Three hoops hold a 60 kg liquid tank in the tray of a mobile robot. Wanted: the upright of a hoop, two for each, 600 a year.

Heights are from the tray floor's upper face.

1. It stands against the inside of the tray's wall, which has holes for M5 screws at 14.5 and 102.5 mm. Only the outside can be reached with a tool.
2. A side rail is screwed on from outside with M5 at 284.5 mm.
3. At the top it meets a crossbar, 20 mm deep, whose upper face is at 376.5 mm. The corner should be closed and flush.
4. Between wall and tank there are 23.5 mm.
5. If the robot skids sideways the tank leans on three uprights with 470 N, at 228 mm. The hoops stand 220 mm ahead of the tank's middle, and 145 and 277 mm behind it.
6. The floor may be wet.

With 23.5 mm between wall and tank, a 20 mm square tube fits and leaves 3.5 mm for the tank's tolerance. I use 6063-T6 box with a 1.5 mm wall, sawn square at the foot and at 45° at the top, where an equal mitre on the crossbar closes the corner for welding. The outer face is 372 mm long. The foot stops 4.5 mm above the floor, so liquid runs under it.

No one can reach inside the tube to hold a nut. Three 7 mm holes in the outer wall therefore take M5 blind rivet nuts, at the two tray screws and the rail.

In a skid the middle post can take the most: 470 × 220 / (220 + 145) = 283 N if the rear one bears nothing, 125 mm above the upper tray screw. Treated as a free cantilever that is 35 Nm; the drilled section has about 490 mm³, so 72 MPa, against a yield of about 170 MPa. The crossbar relieves it further. Sawing and drilling need only a stop and a simple jig.

The part in OpenSCAD (millimetres):

```openscad
// Hoop post. Heights are from the ground: the tray floor's upper face is at z = 311.5. The tray's wall is on the +Y side.

$fn = 96;

BOX_WALL = 1.5;
HOOP_W = 20;
HOOP_FOOT = 316;
HOOP_TOP = 688;
HOOP_SCREW_Z = [326, 414];
RAIL_Z = 596;
RIVET_NUT_D = 7;

HOOP_MID_Z = HOOP_TOP - HOOP_W / 2;

eps = 0.01;

// A square tube standing on HOOP_FOOT, its top mitred at 45 degrees about HOOP_MID_Z.
module mitred_tube() {
    bore = HOOP_W - 2 * BOX_WALL;

    difference() {
        rotate([90, 0, 90])
            linear_extrude(HOOP_W, center = true)
                polygon([
                    [-HOOP_W / 2, HOOP_FOOT],
                    [HOOP_W / 2, HOOP_FOOT],
                    [HOOP_W / 2, HOOP_MID_Z + HOOP_W / 2],
                    [-HOOP_W / 2, HOOP_MID_Z - HOOP_W / 2]
                ]);
        translate([-bore / 2, -bore / 2, HOOP_FOOT - eps])
            cube([bore, bore, HOOP_TOP - HOOP_FOOT + 2 * eps]);
    }
}

// Rivet nut holes through the +Y wall.
module holes(heights) {
    for (z = heights)
        translate([0, HOOP_W / 2 + eps, z])
            rotate([90, 0, 0])
                cylinder(d = RIVET_NUT_D, h = BOX_WALL + 2 * eps);
}

difference() {
    mitred_tube();
    holes(concat(HOOP_SCREW_Z, [RAIL_Z]));
}
```
